This piece joins a drive motor to the iron frame of a cart wheel, holds the fixed ring gear and must lead about 20 W from the motor into the frame.

Datum: the rear face of the wheel bearing, whose outer ring (72 mm) it shuts in; the frame's 72 mm bore runs on for 2.8 mm to its rear face. There, six M4 threads (from 0°) and a 3 mm dowel (270°, upward) stand on an 86 mm circle. The ring gear, 66 outside and 29 long, lies from 10.8 to 39.8, with six M4 screws from the front on a 58 mm circle (from 0°). The motor shell starts at 41.8: bore 78, outside 96, four M4 tie screws on 88 (from 45°), and a 3 mm dowel at radius 45 (90°). The motor's front bearing is 28 x 8, from 41.8.

Torque on the ring: 41 N m under braking. The brake sits behind the motor and sends its own 3.2 N m, the same way round, through the motor shell into this piece.

Heat and roundness decide it. Aluminium 6061 conducts well, and every fit is concentric, so I turn the piece from bar and drill it.

It is a bell. The 66 mm bore takes the ring gear, which seats against a floor 6 mm thick; that gives its M4 screws 1.5 diameters of thread. A 4 mm spigot centres the motor shell, and a boss behind it holds the motor bearing against a 2 mm lip.

In front, a short 72 mm spigot enters the frame's bore and closes on the wheel bearing. A 96 mm rim, 5 mm thick, bears flat on the iron and passes the heat.

Between the rims the outside is turned down to 76 mm, which leaves 5 mm of wall round the gear. The long frame screws pass outside this waist, with their heads sunk in the rear rim. Their grip carries the torque of ring and brake together: 44 N m at 43 mm is only 1020 N across six screws.

CAD program (build123d, mm):

```python
"""Motor flange. It encloses the ring gear, shuts the wheel bearing in, and leads the motor's heat to the frame."""

import math
from build123d import *

WHEEL_Y = 1
HUB_L = 30
JOINT_Y = 62
SPIGOT_H = 2
MAIN_BEARING, COLLAR, OUTPUT_T = (30, 72, 30.2), (39, 0.8), 10  # 3306 A-2RS: its rows' lines of pressure meet the axle 42 apart, the front one under the tread
PRESS = 0.02
RING_D = 66
RING_L = 29
FIT = 0.04
BOLT_R = 29
BOLT_ANGLES = range(0, 360, 60)
CASE_BOLT_R = 43
FRAME_DOWEL = (3, 10)
FRAME_DOWEL_AT = (CASE_BOLT_R, 270)
MOTOR_D, TIE_R, MOTOR_BEARING = 96, 44, (12, 28, 8)
FOOT_RIM, WAIST_D, HEAD_RIM, FLANGE_T, FLANGE_SPIGOT, FLANGE_BOSS, FLANGE_BORE, BOLT_SINK, HEAD_SINK_D = 5, 76, 9, 2, 4, 35, 23, 4.2, 7.5
MOTOR_DOWEL = (3, 10)
MOTOR_DOWEL_AT = (45, 90)
DOWEL_PLAY = 0.1
SHELL_BORE = 78
BEARING_Y = WHEEL_Y + HUB_L
CASE_Y = BEARING_Y + MAIN_BEARING[2]
OUTPUT_Y = CASE_Y + COLLAR[1] + OUTPUT_T
FLANGE_Y = OUTPUT_Y + RING_L
SHELL_Y = FLANGE_Y + FLANGE_T
REAR_Y = JOINT_Y + SPIGOT_H
CORNERS = (45, 135, 225, 315)
CLEARANCE = {3: 3.4, 4: 4.5, 5: 5.5, 8: 9}
SEAT_AT, FLOOR_AT, SHELL_AT = REAR_Y - CASE_Y, FLANGE_Y - CASE_Y, SHELL_Y - CASE_Y
FLANGE_L, WAIST = SHELL_AT + MOTOR_BEARING[2], (SEAT_AT + FOOT_RIM, SHELL_AT - HEAD_RIM)
FLANGE_OUTSIDE = [(MAIN_BEARING[1] - FIT, 0, 0.5), (MAIN_BEARING[1] - FIT, SEAT_AT), (MOTOR_D, SEAT_AT, 0.3), (MOTOR_D, WAIST[0]), (WAIST_D, WAIST[0]), (WAIST_D, WAIST[1]), (MOTOR_D, WAIST[1]),
                  (MOTOR_D, SHELL_AT, 0.3), (SHELL_BORE - FIT, SHELL_AT), (SHELL_BORE - FIT, SHELL_AT + FLANGE_SPIGOT, 0.5), (FLANGE_BOSS, SHELL_AT + FLANGE_SPIGOT), (FLANGE_BOSS, FLANGE_L, 0.3)]
FLANGE_INSIDE = [(MOTOR_BEARING[1] + 0.01, FLANGE_L, 0.5), (MOTOR_BEARING[1] + 0.01, SHELL_AT), (FLANGE_BORE, SHELL_AT), (FLANGE_BORE, FLOOR_AT), (RING_D, FLOOR_AT), (RING_D, 0, 0.5)]


def polar(r, angle, centre=(0, 0)):
    return centre[0] + r * math.cos(math.radians(angle)), centre[1] + r * math.sin(math.radians(angle))


def toward(a, b, length):
    k = length / math.dist(a, b)
    return a[0] + k * (b[0] - a[0]), a[1] + k * (b[1] - a[1])


def broken(outline):
    """Radius and z of each corner of a turned outline, with its chamfers."""
    corners, points = [(p[0] / 2, p[1]) for p in outline], []
    for k, (corner, p) in enumerate(zip(corners, outline)):
        points += [toward(corner, corners[k - 1], p[2]), toward(corner, corners[(k + 1) % len(corners)], p[2])] if len(p) > 2 else [corner]
    return points


def half_section(outline):
    with BuildSketch(Plane.XZ) as sketch:
        Polygon(*broken(outline), align=None)
    return sketch.sketch


with BuildPart() as flange:
    revolve(half_section(FLANGE_OUTSIDE + FLANGE_INSIDE), Axis.Z)
    with Locations((0, 0, SHELL_AT)):
        with PolarLocations(CASE_BOLT_R, len(BOLT_ANGLES)):
            CounterBoreHole(CLEARANCE[4] / 2, HEAD_SINK_D / 2, BOLT_SINK, SHELL_AT)
        with PolarLocations(TIE_R, 4, CORNERS[0]):
            Hole(4 / 2, HEAD_RIM)
        with Locations(polar(*MOTOR_DOWEL_AT)):
            Hole((MOTOR_DOWEL[0] - PRESS) / 2, HEAD_RIM)
    with PolarLocations(BOLT_R, len(BOLT_ANGLES)):
        Hole(4 / 2)
    with Locations(polar(*FRAME_DOWEL_AT)):
        Hole((FRAME_DOWEL[0] + DOWEL_PLAY) / 2, WAIST[0])

result = flange.part
```
